- Covers a signal lamp under a motor pod so that people below can see it.
- Datum: centre of its seat on the pod, y along the arm's cross direction, z down.
- It sits on a rubber gasket, 20 × 52 mm oval, round a 13 × 28 mm light window.
- Two metal lands, 5 mm across, stand at y = ±20.5 mm. An M3 × 12 socket screw, with a 5.5 mm head, goes through each. The thread begins 4.5 mm beyond the seat and needs 5 mm of screw.
- The pod's finned cover starts 11 mm from the centre line on one side.
- Sun, rain, grit and knocks in transport.
- For 800 pods a year.

The lens must be clear and stand knocks, so I mould it in polycarbonate. The grade must be UV-stabilised, as plain polycarbonate yellows in the sun. At 800 a year of one shape, a simple mould is worth having.

It is an oval cup, 20 × 52 mm at the rim and 15 deep, with 1.8 mm walls. That keeps it 1 mm clear of the cover. The sides lean by 1.5° so that it leaves the mould. Five shallow grooves across the floor spread the light.

A screw head on the outer face would need a much longer screw, so each screw sits in a well. Its seat is 2.5 mm thick: 12 − 2.5 − 4.5 leaves the 5 mm of thread that is asked for. The well is 6.2 mm wide at the seat, for the 5.5 mm head. Its boss ends level with the rim and bears on the metal land, so the screw presses solid plastic and not the thin wall.

The model, in build123d:

```python
"""Lamp lens. A ribbed cup with a screw well at each end. Its rim is z = 0. Here z points up, against the brief's datum, so the cup lies at negative z."""

import math
from build123d import *

CLEAR = {2.5: 2.9, 3: 3.4, 4: 4.5}
COVER_FLANGE = 2.5
LENS = (20, 52)
LENS_H = 15
LENS_WALL = 1.8
LENS_SCREW_Y = 20.5
LENS_WELL_D = 6.2
LENS_DRAFT = 1.5
LENS_RIBS = 5
LENS_RIB_PITCH = 7
HANG = (Align.CENTER, Align.CENTER, Align.MAX)


def bore(places, d, depth):
    """Round holes that start at each place and run along its -z."""
    with Locations(*places):
        Cylinder(d / 2, depth, align=HANG, mode=Mode.SUBTRACT)


def on_top(points, z):
    return [Pos(x, y, z) for x, y in points]


(width, length), wells = LENS, [(0, LENS_SCREW_Y), (0, -LENS_SCREW_Y)]
lean = math.tan(math.radians(LENS_DRAFT))
with BuildPart() as lens:
    with BuildSketch():
        SlotOverall(length, width, rotation=90)
    extrude(amount=-LENS_H, taper=LENS_DRAFT)
    fillet(lens.edges().group_by(Axis.Z)[0], 1)
    with BuildSketch():
        SlotOverall(length - 2 * LENS_WALL, width - 2 * LENS_WALL, rotation=90)
    extrude(amount=LENS_WALL - LENS_H, taper=LENS_DRAFT, mode=Mode.SUBTRACT)
    with Locations(*wells):
        Cone(LENS_WELL_D / 2 + LENS_WALL - 0.4, LENS_WELL_D / 2 + LENS_WALL - 0.4 - (LENS_H - 1.2) * lean / 2, LENS_H - 1.2, align=HANG)
    with Locations(*on_top(wells, -COVER_FLANGE)):
        Cone(LENS_WELL_D / 2 + LENS_H * lean / 2, LENS_WELL_D / 2, LENS_H, align=HANG, mode=Mode.SUBTRACT)
    bore(on_top(wells, 0), CLEAR[3], COVER_FLANGE)
    with Locations(*[Pos(0, (i - LENS_RIBS // 2) * LENS_RIB_PITCH, -LENS_H) * Rot(0, 90, 0) for i in range(LENS_RIBS)]):
        Cylinder(0.7, width, mode=Mode.SUBTRACT)

result = lens.part
```
